- Job: the wall-hung housing of an indoor electrical panel board, about 35 kg in use, on four M6 wall bolts. The wall may be uneven.
- Datum: x from the centre line, z from the cabinet's underside, h from its back.
- End walls, 460 x 130 and 1.5 thick, close it at z 0 and 1,010. Each has seven 4.2 tapping screws, at x/h ±217/109, ±217/47, ±183/15 and 0/15. Their front rims reach x ±203.3.
- Three door hinges are welded to the front at the left, centred at z 85, 505 and 925. The welding jig locates each on two pins, which need 3.3 holes, at x -221.5, 11 above and below centre.
- A door catch is welded to a face at x 204, from h 115 to 130.
- Eight M6 studs are welded inside the back: four for the chassis, at x ±99, z 43 and 933, and four for the earth bars, at x ±132, z 525 and 665. Two plain 6 mm pins stand at x ±132, z 507. The earth bars' seats and posts join the housing to earth, and need bare steel under them.
- Each hinge brings in 22 N m when someone leans on the open door.
- Dry indoor air. 1,000 a year.

The body needs a stiff front frame for the hinges, yet it is the largest piece of steel in the board, so thickness costs mass. I fold back, sides, front rims and return lips from one blank of 1.5 mm DC01, with no long welds. The rims are 26 wide, which leaves a 408 opening, and their 15 mm lips stiffen the edge and give the catch its face.

Flanges 25 deep, mitred at the corners, turn in at both ends to take the end screws in 3.3 pilot holes. Reliefs at the corners keep the bends apart.

Four dimples stand 4 mm behind the back, each with a 7 mm hole, at 376 x 894. The board then bears on four points of an uneven wall. Six 3.3 holes in the left rim take the jig's pins.

The blank is punched and dimpled on a turret, bent on a brake, and powder coated after welding, with the studs, the steel under the earth seats and posts, and the hinge bores masked. Powder left under the seats and posts would leave only the M6 studs and their nuts to carry a fault current between the housing and the earth bars. The rim's strength under the hinges is to be tested.

The model, in FreeCAD:

```python
"""Body. Back, sides, rims and return lips from one blank, with mitred flanges for the end walls.

It lies on its back, with the origin at mid-height: y is the brief's z less 505, and z is the brief's h.
"""

import math

import FreeCAD as App
import Part
from FreeCAD import Vector

WIDTH, HEIGHT, DEPTH = 460, 1010, 130
MID_Z = HEIGHT / 2
SHEET, BEND = 1.5, 1.5  # thickness and inside radius of the folded steel
FOLD = SHEET + BEND
RELIEF = 1.5  # notch beside a flange
SEAM = 0.3  # gap where two flanges meet
BODY_LENGTH = HEIGHT - 2 * SHEET
RIM, RETURN, END_FLANGE = 26, 15, 25
OPENING_X = WIDTH / 2 - RIM
DIMPLE_PITCH, DIMPLE_D, DIMPLE_DEPTH, WALL_HOLE = (376, 894), 18, 4, 7  # for M6 wall bolts
RETURN_H = DEPTH - RETURN
END_SCREWS = [(-217, 109), (-217, 47), (-183, 15), (0, 15), (183, 15), (217, 47), (217, 109)]  # x, h
END_PILOT = 3.3
HINGE_X = -219.5
HINGE_PITCH = 420
HINGE_ZS = [MID_Z + k * HINGE_PITCH for k in (-1, 0, 1)]
JIG_HOLE, JIG_HOLE_PITCH, JIG_HOLE_OFFSET = END_PILOT, 22, -2  # through foot and rim, for the pins of the welding jig
SIDES = (-1, 1)


def rounded(points, radius):
    """Edges of a path through points, with its square corners rounded."""
    edges, start = [], points[0]
    for a, p, b in zip(points, points[1:], points[2:]):
        u, v = (a - p).normalize(), (b - p).normalize()
        first, last = p + u * radius, p + v * radius
        middle = p + (u + v) * (radius * (1 - math.sqrt(0.5)))
        edges += [Part.makeLine(start, first), Part.Arc(first, middle, last).toShape()]
        start = last
    return edges + [Part.makeLine(start, points[-1])]


def bent(points):
    """Section of a strip with square bends to the left: one face runs through points, and the metal lies to its left."""
    face = [Vector(x, 0, h) for x, h in points]
    ways = [(b - a).normalize() for a, b in zip(face, face[1:])]
    lefts = [Vector(-w.z, 0, w.x) for w in [ways[0]] + ways + [ways[-1]]]
    back = [p + (a + b) * (SHEET / (1 + a.dot(b))) for p, a, b in zip(face, lefts, lefts[1:])]
    edges = rounded(face, FOLD) + [Part.makeLine(face[-1], back[-1])]
    edges += rounded(back[::-1], BEND) + [Part.makeLine(back[0], face[0])]
    return Part.Face(Part.Wire(edges))


def flange(heel, inward, up, length, leg, mitres):
    """A square flange with its bend. heel: the middle of its outside corner; inward: toward the sheet that carries it."""
    half = length / 2
    axis_start, along = Vector(-half, FOLD, FOLD), Vector(1, 0, 0)
    fold = Part.makeCylinder(FOLD, length, axis_start, along)
    fold = fold.cut(Part.makeCylinder(BEND, length, axis_start, along))
    fold = fold.common(Part.makeBox(length, FOLD, FOLD, Vector(-half, 0, 0)))
    outline = Part.makePolygon([
        Vector(-half, 0, FOLD),
        Vector(half, 0, FOLD),
        Vector(half - mitres[1], 0, leg),
        Vector(mitres[0] - half, 0, leg),
        Vector(-half, 0, FOLD),
    ])
    fold = fold.fuse(Part.Face(outline).extrude(Vector(0, SHEET, 0))).removeSplitter()
    fold.Placement = App.Placement(heel, App.Rotation(inward.cross(up), inward, up, "ZXY"))
    return fold


side, end, mitre = WIDTH / 2, BODY_LENGTH / 2, END_FLANGE - FOLD
right = [(side, 0), (side, DEPTH), (OPENING_X, DEPTH), (OPENING_X, RETURN_H)]
low, high = FOLD + SEAM, DEPTH - FOLD - RELIEF

section = bent([(-x, h) for x, h in reversed(right)] + right)
section.translate(Vector(0, -end, 0))
body = section.extrude(Vector(0, BODY_LENGTH, 0))

reliefs = []
for e in SIDES:
    reliefs.append(Part.makeBox(WIDTH, 2 * FOLD, DEPTH - FOLD, Vector(-side, e * end - FOLD, 0)))
    for s in SIDES:  # corner reliefs run through the rims' bends
        reliefs.append(Part.makeBox(2 * FOLD, 2 * FOLD, DEPTH, Vector(s * side - FOLD, e * end - FOLD, 0)))
body = body.cut(reliefs)

flanges = []
for e in SIDES:
    inward = Vector(0, -e, 0)
    flanges.append(flange(Vector(0, e * end, 0), inward, Vector(0, 0, 1), WIDTH - 2 * low, END_FLANGE, (mitre, mitre)))
    for s in SIDES:
        flanges.append(flange(Vector(s * side, e * end, (low + high) / 2), inward, Vector(-s, 0, 0), high - low,
                              END_FLANGE, (0, mitre) if s == e else (mitre, 0)))
body = body.multiFuse(flanges).removeSplitter()

# dimples hold the back off the wall; sharp at root and crown
dimples = [Vector(i * DIMPLE_PITCH[0] / 2, j * DIMPLE_PITCH[1] / 2, -DIMPLE_DEPTH) for i in SIDES for j in SIDES]
crown, root = DIMPLE_D / 2, DIMPLE_D / 2 + DIMPLE_DEPTH
body = body.multiFuse([Part.makeCone(crown, root, DIMPLE_DEPTH, p) for p in dimples]).removeSplitter()
body = body.cut([Part.makeCone(crown, root, DIMPLE_DEPTH, p + Vector(0, 0, SHEET)) for p in dimples])

holes = [Part.makeCylinder(WALL_HOLE / 2, DIMPLE_DEPTH + SHEET, p) for p in dimples]
for z in HINGE_ZS:
    for s in SIDES:
        foot = Vector(HINGE_X + JIG_HOLE_OFFSET, z - MID_Z + s * JIG_HOLE_PITCH / 2, DEPTH - 2 * SHEET)
        holes.append(Part.makeCylinder(JIG_HOLE / 2, 3 * SHEET, foot))
for x, h in END_SCREWS:
    holes.append(Part.makeCylinder(END_PILOT / 2, BODY_LENGTH, Vector(x, -end, h), Vector(0, 1, 0)))

result = body.cut(holes).removeSplitter()
Part.show(result)
```
